Toothed belt pulley for one axis of a robot's wrist. It sits on the hollow input of a reducer.
- Reducer input: hub 54 mm outside, with six M4 threads, 6 mm deep, on a 45 mm circle in its end face.
- A 36 mm passage through the hub must stay open for other shafts.
- Belt: 8M profile, 12 mm wide, centred 5 mm behind the hub's end face. The motor's pulley has 32 teeth and side flanges; the ratio is 1:1.
- Up to 3,000 rpm, 7 N m peak, frequent reversals. Runs dry.
- Nothing may stand proud of the pulley's rear face.
- The belt must slip off to the rear when slack.
- 200 a year.

A part that reverses at 3,000 rpm should be light, and 7 N m is only 7 / 0.041 = 170 N at the belt, so aluminium 6061-T6 will do. It is turned, and the 32 grooves are then milled straight across. Sharp mouths would cut into the belt, so they are rounded to 0.8 mm: the cutter must have the full 8M form for 32 teeth, which rounds them in the same cut.

The other pulley's flanges already guide the belt, so this one has none. That lets the belt slip off, and the cutter run through. The rim is 80 mm across and 14 mm wide, 1 mm more than the belt on each side.

A 54 mm recess, 2 mm deep, centres the pulley on the hub. Behind it a 7 mm web, bored 36 mm, takes the six M4 screws. From the rear a 56 mm recess, 5 mm deep, swallows their 4 mm heads. Between that recess and the bottom of the grooves some 8 mm of rim remains.

The part in CadQuery (millimetres):

```python
"""Small input pulley. Its front face is at z = 0 and z runs to the rear; the hub's end face lies at z = 2."""

import math
import cadquery as cq

LEAD_IN = 0.5
CLEAR = {4: 4.5}
BELT_PITCH = 8
BELT_LINE = 0.686
BELT_GROOVE = (5, 3.6)
BELT_MOUTH = 0.8  # radius at a groove's mouth, which spares the belt
PULLEY_WIDTH = 14
PULLEY_TEETH = {5: 32}
SMALL_REDUCER = dict(bore=36, hub=54, hub_pcd=45)  # size 32
REDUCER = {5: SMALL_REDUCER}


def pulley_d(teeth):
    return teeth * BELT_PITCH / math.pi - 2 * BELT_LINE


def belt_grooves(teeth):
    """Round-bottomed grooves with rounded mouths; what lies between them is kept"""
    wide, deep = BELT_GROOVE
    rim = pulley_d(teeth) / 2 + 0.01  # a hair over the turned rim, which stays as it is
    return (
        cq.Workplane("XY")
        .circle(rim)
        .extrude(PULLEY_WIDTH)
        .cut(
            cq.Workplane("XY")
            .polarArray(pulley_d(teeth) / 2 - deep + wide, 0, 360, teeth)
            .slot2D(2 * wide, wide)
            .extrude(PULLEY_WIDTH)
        )
        .edges("|Z")
        .filter(lambda e: math.hypot(e.Center().x, e.Center().y) > rim - 0.1)
        .fillet(BELT_MOUTH)
    )


def input_pulley(axis):
    reducer = REDUCER[axis]
    outside = pulley_d(PULLEY_TEETH[axis]) / 2
    hub, bore = reducer["hub"] / 2, reducer["bore"] / 2
    body = (
        cq.Workplane("XZ")
        .polyline([
            (outside, 0), (outside, PULLEY_WIDTH),
            (hub + 1, PULLEY_WIDTH), (hub + 1, 9),
            (bore, 9), (bore, 2),
            (hub, 2), (hub, 0),
        ])
        .close()
        .revolve(360, (0, 0, 0), (0, 1, 0))
        .faces("<Z or >Z").edges().chamfer(LEAD_IN)
        .edges(cq.selectors.RadiusNthSelector(0)).chamfer(LEAD_IN)
    )
    screws = (
        cq.Workplane("XY", origin=(0, 0, 2))
        .polarArray(reducer["hub_pcd"] / 2, 0, 360, 6)
        .circle(CLEAR[4] / 2)
        .extrude(7)
    )
    return body.cut(screws).intersect(belt_grooves(PULLEY_TEETH[axis]))


result = input_pulley(5)
```
